Each wire reel of our wafer saw hangs on a spindle in front of the frame's wall, and is changed from the front by one nut. Distances run forward from the wall's face, in mm.

- 17 to 52: coupling hub, bore 35; the motor's shaft ends at 9
- 126 to 166: bearing pair 50 x 90 x 40, with a nut M50 x 1.5, 14 wide, behind it
- 170 to 178: shaft seal for 60
- 188 to 226: turntable, bore 45, key 14 x 9 x 32
- 210 to 440: reel, bore 45, which a full pack closes by 0.2
- 424 to 450: loose cone, bore 44
- 450 to 454: disc spring, bore 41, 8 kN
- 454 to 468: nut M40 x 1.5

Reel and wire weigh 32 kg, centred at 319. Torque peaks at 71 N m, and speed at 1750 rpm, both ways. Sixty a year.

The reel has to slide off forward, yet it hangs 153 mm in front of the bearings. I turn the spindle from tempered 42CrMo4, because nut and reels rub its front at every change. Arbor, seal land and seats are ground. Tempering alone would leave the seal land too soft: at 1750 rpm it runs at 5.5 m/s under the seal's lip, which calls for 55 HRC, and tempered 42CrMo4 has about 30. So I have the land induction hardened from 169 to 185, to at least 55 HRC and 1 to 2 mm deep, before it is ground.

The 60 mm seal land is also the collar. The turntable is pressed on from the front against one shoulder, and the bearings from behind against the other. The turntable's seat is 45.03 mm and the arbor before it 43.96 mm, so the turntable passes the arbor freely. A full reel keeps 0.84 mm of play there, and the loose cone 0.04 mm.

Strength doesn't set the sizes. The peak torque stresses the 35 mm end most, with 71,000 N mm / 8,420 mm³ = 8.4 MPa. The bores of bearings and seal decide instead.

Reliefs 3 mm wide let the grinding wheel and the threading tool run out.

CAD program (FreeCAD, mm):

```python
"""Reel spindle. Its front is the arbor: a reel slides on loosely, and is clamped between two cones by one nut from the operator's side.
The wall's face is z = 0, and forward is -z."""

import FreeCAD as App
import Part
from FreeCAD import Vector

X = Vector(1, 0, 0)
Z = Vector(0, 0, 1)
K5 = 0.01
PRESS = 0.03
SNUG = 0.02
SLIP = 0.04
REEL_RING_BORE = 50
REEL_SEAL_BORE = 60  # its land is induction hardened from z = -185 to -169, to at least 55 HRC and 1 to 2 mm deep, before it is ground
GEAR_BORE = 45
GEAR_KEY = 14
KEY_L = 32
KEY_SEAT = GEAR_BORE / 2 - 5.5
PACK_X = (-415, -235)
REEL_FLANGE = 25
REEL_SEAT = PACK_X[1] + REEL_FLANGE
REEL_BEARING_X = (-166, -126)
CONE_L = 16
REEL_FRONT = PACK_X[0] - REEL_FLANGE
TURNTABLE_X = (REEL_SEAT - CONE_L, REEL_SEAT + 22)
REEL_SPRING_X = (REEL_FRONT - 14, REEL_FRONT - 10)
REEL_BORE, REEL_ARBOR, REEL_THREAD, REEL_TIP, REEL_THREAD_L = GEAR_BORE, 44, 40, REEL_SPRING_X[0] - 17, 22  # a full pack closes the reel's bore by 0.2
REEL_KEY = TURNTABLE_X[0] + 18
REEL_SERVO_SHAFT = 35


def corners(us, vs):
    return [(us[0], vs[0]), (us[1], vs[0]), (us[1], vs[1]), (us[0], vs[1])]


def revolved(profile):
    """Revolves corners given as (diameter, z) about the z axis."""
    points = [Vector(d / 2, 0, z) for d, z in profile]
    face = Part.Face(Part.makePolygon(points + points[:1]))
    return face.revolve(Vector(0, 0, 0), Z, 360)


def stepped(start, steps):
    """Corners of steps (diameter, up to z)."""
    profile = []
    for d, end in steps:
        profile += [(d, start), (d, end)]
        start = end
    return profile


def broken(profile, by):
    """Chamfers the edge of each shoulder of a shaft."""
    found = profile[:1]
    for (before, _), (d, z), (after, _) in zip(profile, profile[1:], profile[2:]):
        if after == d and d - 2 * by > before:
            found += [(d - 2 * by, z), (d, z + by)]
        elif before == d and d - 2 * by > after:
            found += [(d, z - by), (d - 2 * by, z)]
        else:
            found.append((d, z))
    return found + profile[-1:]


def shaft(start, *steps, lead=0.5, edge=0):
    """A stepped round along z with a lead-in chamfer at both ends; edge chamfers the shoulders."""
    (d0, z0), *between, (d1, z1) = broken(stepped(start, steps), edge)
    first = [(d0 - 2 * lead, z0), (d0, z0 + lead)]
    last = [(d1, z1 - lead), (d1 - 2 * lead, z1)]
    return revolved([(0, z0), *first, *between, *last, (0, z1)])


def groove(ds, zs):
    """A recess between two diameters: for a seal, or for a threading tool or grinding wheel to run out in."""
    return revolved(corners(ds, zs))


def make_key(middle=0):
    r = GEAR_KEY / 2
    low, high = middle - KEY_L / 2, middle + KEY_L / 2
    a, b = Vector(KEY_SEAT, -r, low + r), Vector(KEY_SEAT, -r, high - r)
    c, d = Vector(KEY_SEAT, r, high - r), Vector(KEY_SEAT, r, low + r)
    outline = Part.Wire([
        Part.LineSegment(a, b).toShape(),
        Part.Arc(b, Vector(KEY_SEAT, 0, high), c).toShape(),
        Part.LineSegment(c, d).toShape(),
        Part.Arc(d, Vector(KEY_SEAT, 0, low), a).toShape(),
    ])
    return Part.Face(outline).extrude(X * 9)


(front, back), relief = REEL_BEARING_X, REEL_TIP + REEL_THREAD_L
spindle = shaft(REEL_TIP, (REEL_THREAD, relief + 3), (REEL_ARBOR - SLIP, TURNTABLE_X[0] - 1), (REEL_BORE + PRESS, TURNTABLE_X[1]),
                (REEL_SEAL_BORE - SNUG, front), (REEL_RING_BORE + K5, back), (REEL_RING_BORE, back + 16), (REEL_SERVO_SHAFT, -16), lead=1, edge=1)
for d, z in ((REEL_ARBOR, TURNTABLE_X[0] - 4), (REEL_BORE, TURNTABLE_X[1] - 3), (REEL_RING_BORE, front)):
    spindle = spindle.cut(groove((d - 0.6, d + 0.4), (z, z + 3)))
spindle = spindle.cut(groove((37.7, 41), (relief, relief + 3)))
spindle = spindle.cut(groove((47.7, 51), (back - 2, back + 1)))
spindle = spindle.cut(make_key(REEL_KEY))

result = spindle.removeSplitter()
Part.show(result)
```
